- Ties the end of a crane girder's top flange to the girder's end plate, where the web slopes down between them.
- Datum: the point where the slope meets the end plate's inner face, level with that plate's top edge.
- The web, 10 mm thick, slopes from the datum to a point 30 mm inward and 50 mm up.
- The top flange, 160 mm wide and 20 mm thick, ends at that upper point with its underside.
- The end plate is 270 mm wide and 15 mm thick.
- All three neighbours are weldable structural steel.
- Load: a net pulling sideways twists the girder, and pushes the flange's end sideways with about 8 kN, either way.
- Forty are needed a year.

The slope is √(30² + 50²) = 58.3 mm long, so a flat plate of that length lies on the web and reaches both neighbours. It is as wide as the flange, 160 mm, to pick up the side force over the flange's full width.

In its own plane it is very stiff. 8 kN on a 58 mm lever bends a 160 × 15 section to about 7 MPa. Strength therefore doesn't set the thickness; 15 mm matches the end plate and gives the welds depth.

The edges stay square. Because the plate lies at an angle, they leave an open vee against the end plate and another against the flange, so no edge has to be bevelled. It is a plain laser-cut rectangle of S355, like the steel around it.

The part in FreeCAD (millimetres):

```python
"""Nose plate. Lies on the web's slope. Its square edges leave a vee for the weld to the end plate, and one for that to the top flange.

Drawn flat: the origin is the middle of the face that lies on the web, not the brief's datum; x runs across the girder, y along the slope, and z away from the web.
"""

import math
import FreeCAD as App
import Part
from FreeCAD import Vector

GIRDER_BOTTOM = 1440
GIRDER_H = 320
FLANGE_W = 160
FLANGE_T = 20
GIRDER_NOSE = 30
GIRDER_TOP = GIRDER_BOTTOM + GIRDER_H
JOINT_H = 270
JOINT_BOTTOM = 1420
NOSE_T, NOSE_RISE = 15, GIRDER_TOP - FLANGE_T - JOINT_BOTTOM - JOINT_H  # a plate on each sloping end ties the top flange to the end plate
w = FLANGE_W
h = math.hypot(GIRDER_NOSE, NOSE_RISE)
t = NOSE_T

result = Part.makeBox(w, h, t, Vector(-w / 2, -h / 2, 0))
Part.show(result)
```
